- Output of a robot joint: it drives the moving link and carries the front ends of three planet pins. z = 0 is the case's mounting face, front positive.
- Link: face at z 2.5; three M4 on 31 mm at 60, 180 and 300°; 5 mm pins on 27 mm at 0, 120 and 240°.
- Case boss: 43 mm bore, to z 2.
- Bearing 40 × 52 × 7, z 0.5 to −6.5.
- Rotor bearing 6 × 15 × 5, z −1 to −6, goes in from the rear and is located here; its screw is reached from the front.
- Planets: 19 mm across, 9 mm wide, with a 0.5 mm washer at each end. Sun, 10 mm, between them; ring gear's bore 44 mm.
- Carrier plate meets it at z −17.2, with M3 screws at radius 13, 60° from the pins.
- Peak 37 N m, 914 N per pin; 600 N sideways at z 58.5.
- The planets need regreasing from outside. 1,500 a year.

Link, bearings and planets all hang on this piece, and the legs between the planets are slim, so it is 7075. The bearing journal and the centre seat are turned in one chucking; bays and pin holes are then milled in one set-up, which keeps the planets at equal spacing. It is black anodised.

The 42.5 mm rim runs 0.25 mm clear of the boss and stops on the bearing's inner ring. The journal is 40.01 mm, a light press.

Three bays, 20.4 mm across and 10.2 mm deep, take planet and washers with 0.2 mm of end play. The metal left between them forms three legs, 39.5 mm across outside. At each M3 thread about 1.5 mm of wall remains toward either bay.

The pins press into 4.98 mm holes, 9.5 mm long. An M6 hole opens into one bay as the grease port. A 13.5 mm recess leaves a shoulder for the 15 mm rotor bearing and gives access to its screw.

The model, in FreeCAD:

```python
"""Output flange."""

import math

import FreeCAD as App
import Part
from FreeCAD import Vector

TAP_DRILL = {2: 1.6, 2.5: 2.05, 3: 2.5, 4: 3.3, 6: 5.0}
BEARING_GRIP = 0.01
PRESS = 0.02  # on the planet pins
LEAD_IN = 0.3
EDGE = 0.2
MOUTH = 0.4  # the pin holes' chamfered mouths are this much wider than the pins
OUTPUT_BEARING = (40, 52, 7)  # 6808
CENTRE_BEARING = (6, 15, 5)  # 696
OUTPUT_BEARING_Z = 0.5
MODULE = 0.5
SUN_TEETH = 18
PLANET_TEETH = 36
PIN_R = MODULE * (SUN_TEETH + PLANET_TEETH) / 2
FLANGE_D, FLANGE_Z, RECESS_D = 42.5, 2.5, 13.5
PIN_D = 5
PIN_ANGLES = (0, 120, 240)
LOAD_M, LOAD_R, LOAD_MOUTH, LOAD_THREAD, LEG_ANGLES = 4, 15.5, 0.8, (8, 9.5), (60, 180, 300)
PORT_M = 6
PORT_ANGLE = 150
PORT_THREAD = 8.3
CENTRE_BEARING_Z = -1
BAY_D, BAY_Z, LEG_D, LEG_END_Z = 20.4, -7, 39.5, -17.2  # the planets' bays and the legs between them
CARRIER_M = 3
CARRIER_SCREW_R = 13
CARRIER_THREAD = (6, 7.5)


def polar(r, angle):
    return r * math.cos(math.radians(angle)), r * math.sin(math.radians(angle))


def circle_of(r, angles):
    return [polar(r, a) for a in angles]


def chamfered(profile):
    """A turned profile's (diameter, z) points; a third number chamfers that corner."""
    points = []
    for k, (d, z, *size) in enumerate(profile):
        if not size:
            points.append((d, z))
            continue
        for other in (profile[k - 1], profile[(k + 1) % len(profile)]):
            share = size[0] / math.dist((d / 2, z), (other[0] / 2, other[1]))
            points.append((d + (other[0] - d) * share, z + (other[1] - z) * share))
    return points


def section(profile):
    """The half section of a turned piece."""
    points = [Vector(d / 2, 0, z) for d, z in chamfered(profile)]
    return Part.Face(Part.makePolygon(points + points[:1]))


def at_face(hole, points, z, way=1):
    """Copies of a hole that go in from the face at z; way 1 looks to the front, -1 to the rear."""
    turn = App.Rotation(Vector(1, 0, 0), 0 if way > 0 else 180)
    return [hole.transformed(App.Placement(Vector(x, y, z), turn).toMatrix()) for x, y in points]


def plain_hole(d, depth):
    """A hole down from the origin."""
    return Part.makeCylinder(d / 2, depth, Vector(0, 0, -depth))


def sunk_hole(d, mouth, depth):
    """A hole with a 90 degree chamfer or countersink."""
    sink = (mouth - d) / 2
    cone = Part.makeCone(d / 2, mouth / 2, sink, Vector(0, 0, -sink))
    return plain_hole(d, depth).fuse(cone).removeSplitter()


def tapped_hole(m, thread, drilled, mouth=0):
    """A thread at its major diameter, and the tap drill's hole beyond it."""
    hole = sunk_hole(m, m + mouth, thread) if mouth else plain_hole(m, thread)
    return hole.fuse(plain_hole(TAP_DRILL[m], drilled)).removeSplitter()


CENTRE_SEAT = CENTRE_BEARING[1] - BEARING_GRIP
FLANGE_INSIDE = [
    (RECESS_D, FLANGE_Z, LEAD_IN), (RECESS_D, CENTRE_BEARING_Z), (CENTRE_SEAT, CENTRE_BEARING_Z), (CENTRE_SEAT, BAY_Z + 0.8),
    (CENTRE_BEARING[1] + 0.5, BAY_Z + 0.2), (CENTRE_BEARING[1] + 0.5, LEG_END_Z)]
FLANGE_OUTSIDE = [
    (LEG_D, LEG_END_Z, LEAD_IN), (LEG_D, BAY_Z + 0.2), (OUTPUT_BEARING[0] + BEARING_GRIP, BAY_Z + 0.8), (OUTPUT_BEARING[0] + BEARING_GRIP, OUTPUT_BEARING_Z),
    (FLANGE_D, OUTPUT_BEARING_Z), (FLANGE_D, FLANGE_Z, LEAD_IN)]
PINS = circle_of(PIN_R, PIN_ANGLES)
CARRIER_SCREWS = circle_of(CARRIER_SCREW_R, LEG_ANGLES)

flange = section(FLANGE_INSIDE + FLANGE_OUTSIDE).revolve(Vector(0, 0, 0), Vector(0, 0, 1), 360)
flange = flange.cut(at_face(plain_hole(BAY_D, BAY_Z - LEG_END_Z), PINS, LEG_END_Z, -1))
flange = flange.cut(at_face(sunk_hole(PIN_D - PRESS, PIN_D + MOUTH, FLANGE_Z - BAY_Z), PINS, FLANGE_Z))
flange = flange.cut(at_face(tapped_hole(LOAD_M, *LOAD_THREAD, mouth=LOAD_MOUTH), circle_of(LOAD_R, LEG_ANGLES), FLANGE_Z))
# grease port
flange = flange.cut(at_face(tapped_hole(PORT_M, PORT_THREAD, FLANGE_Z - BAY_Z, mouth=EDGE), [polar(PIN_R, PORT_ANGLE)], FLANGE_Z))
flange = flange.cut(at_face(tapped_hole(CARRIER_M, *CARRIER_THREAD), CARRIER_SCREWS, LEG_END_Z, -1))

result = flange.removeSplitter()
Part.show(result)
```
